A swivelling drive unit under a toy car has two wheels on one level axle. An upright pinion on the swivel axis drives that axle; design the gear on the axle. Sideways distances are from the swivel axis.

The axle is 2 mm steel, knurled where this gear sits, at right angles to the pinion's axis and crossing it. The pinion is acetal: 10 teeth, module 0.5, 20 degrees, pitch radius 2.5 mm, outside radius 3.1 mm. It begins 2.6 mm above the axle and ends at 7.1 mm. The ratio must be 2.2 to 1.

A rib that carries the axle has its inner face 6.0 mm to the side. It may take this gear's side thrust. A guard lies 6.7 mm below the axle.

The wheels need 15 mN m in play at 345 rpm, and 50 mN m when they are held.

Greased and close to the floor. 200,000 a year.

Ten teeth and a ratio of 2.2 give 22, and axes that cross call for a crown gear. A bevel pair would need its pinion set exactly in height. Here the pinion may sit a little higher or lower without harm.

The teeth stand on a disc 12.6 mm across, between radii of 5.4 and 6.2 mm. That leaves 0.4 mm to the guard. When the wheels are held, a tooth takes 50/5.8 = 8.6 N, at worst at its tip, 1.05 mm above a root 0.8 mm long and about 1.4 mm thick. The bending stress is then about 35 MPa, roughly half of what acetal bears.

Crown teeth push their gear away from the pinion. So the 4.4 mm hub runs back to within 0.05 mm of the rib and rests on it; the mesh cannot open. In front the hub passes under the pinion with 0.4 mm to spare. That makes it 4.65 mm long, which keeps the disc square on the thin axle.

The bore is 1.95 mm for a press fit. Teeth and bore are formed by the same half of the mould, so they run true to each other.

CAD program (CadQuery, mm):

```python
"""Axle crown."""

import cadquery as cq

GRIP = 0.05
GEAR_PIN_D = 2

MODULE = 0.5
PINION_TEETH = 10
AXLE_CROWN_TEETH = 22
TIGHT_BORE = GEAR_PIN_D - GRIP
PINION_R = MODULE * PINION_TEETH / 2
CROWN_ROOT, CROWN_TIP = -0.8, 0.25  # from the pitch plane
CROWN_RING = ((5.4, 0.59, 0.2), (6.2, 0.78, 0.11))  # radius, half widths at root and tip


def crown_teeth(teeth, level):
    (r0, root0, tip0), (r1, root1, tip1) = CROWN_RING
    tooth = (
        cq.Workplane("XY", origin=(0, 0, level + CROWN_ROOT - 0.01))
        .polyline([(r0, -root0), (r1, -root1), (r1, root1), (r0, root0)])
        .close()
        .workplane(offset=CROWN_TIP - CROWN_ROOT + 0.01)
        .polyline([(r0, -tip0), (r1, -tip1), (r1, tip1), (r0, tip0)])
        .close()
        .loft(ruled=True)
    )
    return [tooth.rotate((0, 0, 0), (0, 0, 1), 360 * k / teeth) for k in range(teeth)]


CAGE_RIB = (6, 7.3)  # inner and outer face of the rib at the axle, sideways from the swivel axis
AXLE_CROWN_BACK = PINION_R - CAGE_RIB[0] + 0.05


def make_axle_crown():
    """z = 0 is its pitch plane, 2.5 to the side of the swivel axis; z runs along the axle, toward that axis."""
    disc = cq.Workplane("XY", origin=(0, 0, CROWN_ROOT - 1.4)).circle(CROWN_RING[1][0] + 0.1).extrude(1.4)
    hub = cq.Workplane("XY", origin=(0, 0, AXLE_CROWN_BACK)).circle(4.4 / 2).extrude(1.2 - AXLE_CROWN_BACK)
    gear = (
        disc.union(hub)
        .faces(">Z")
        .workplane(origin=(0, 0, 1.2))
        .hole(TIGHT_BORE)
        .edges("%CIRCLE")
        .edges(cq.selectors.RadiusNthSelector(0))
        .chamfer(0.3)
    )
    for tooth in crown_teeth(AXLE_CROWN_TEETH, 0):
        gear = gear.union(tooth)
    return gear


result = make_axle_crown()
```
